Inside a vacuum cup, sheet metal is drawn up against a stop. This part is the stop's body; a softer ring, 13 mm outside with a 6.8 mm hole, will be fused beneath it.

Take the end face of the aluminium spigot above as datum. The face is 13.5 mm across. From it a 9 mm tenon projects 2.7 mm downward, and the last 1.2 mm of the tenon is a 10 mm barb with a 0.6 mm lead. The soft ring must start 3.7 mm below the datum.

A 5 mm hexagon key has to pass up the middle into a 6.8 mm countersink in the tenon's end. The part goes in from below through a 17.2 mm throat, which can later shift 1.0 mm sideways and mustn't touch it. The sheet pushes up with as much as 35 N. It all runs in drawing oil. Make 20,000 a year, fitted without glue or tools.

The barb invites a snap fit, so the core is polyurethane rubber of 60 Shore A: elastic enough to pass the barb, yet firm enough to grip behind it.

Its collar is 8.8 mm in bore, 0.2 mm under the tenon, and stretches by 14% over the barb. A 0.4 mm lead starts it. Below the collar, a 10.2 mm pocket gives the barb 0.1 mm of room at its rim and above it. The 6.8 mm hole through the floor guides the key to its countersink.

At 13 mm outside, it leaves about 1 mm to the throat at its greatest shift. The upper ring seats on the spigot's face; even if that ring alone took the 35 N, 60 mm² would carry 0.6 MPa.

It is pressed in a two-plate mould that parts at the top face. The upper plate's pin forms the pocket. The core leaves the lower plate on this pin, and its collar is then free to stretch by 16% as it is stripped off.

The model, in FreeCAD:

```python
"""Support core, the body of the stop.

Drawn about its axis, +z up, with z = 0 at the plane of the cup's free lip; the spigot's end face, the datum, is at z = 10.1.
"""

import FreeCAD as App
import Part
from FreeCAD import Vector

STROKE = 5  # from the free lip up to the support's face
SEAT_Z = 20.8
FLANGE_T = 3.3
HUB_H = 1.2  # height of the cone between the fitting's flange and the spigot
KEY_MOUTH = 6.8  # a 90 degree countersink leads the key in
SPIGOT_LENGTH = 6.2
TENON_D, TENON_LENGTH = 9, 2.7  # centres the support
BARB_D = 10
BARB_LENGTH = 1.2
FLANGE_Z = SEAT_Z - FLANGE_T
NECK_Z = FLANGE_Z - HUB_H
SPIGOT_Z = NECK_Z - SPIGOT_LENGTH
TENON_Z = SPIGOT_Z - TENON_LENGTH
BARB_Z = TENON_Z + BARB_LENGTH
SUPPORT_D = 13
SUPPORT_BORE = KEY_MOUTH  # guides the key to its countersink
COLLAR_BORE, COLLAR_LEAD = TENON_D - 0.2, 0.4  # grips the tenon behind the barb
BARB_PLAY = 0.1
FACE_T = 1.4
CORE_Z = STROKE + FACE_T


outer, bore, collar, room = SUPPORT_D / 2, SUPPORT_BORE / 2, COLLAR_BORE / 2, BARB_D / 2 + BARB_PLAY

core = Part.makeCylinder(outer, SPIGOT_Z - CORE_Z, Vector(0, 0, CORE_Z))
core = core.cut(Part.makeCylinder(bore, SPIGOT_Z - CORE_Z, Vector(0, 0, CORE_Z)))
core = core.cut(Part.makeCylinder(collar, SPIGOT_Z - TENON_Z, Vector(0, 0, TENON_Z)))
core = core.cut(Part.makeCylinder(room, BARB_Z + BARB_PLAY - TENON_Z, Vector(0, 0, TENON_Z)))
core = core.cut(Part.makeCone(collar, collar + COLLAR_LEAD, COLLAR_LEAD, Vector(0, 0, SPIGOT_Z - COLLAR_LEAD)))

result = core.removeSplitter()
Part.show(result)
```
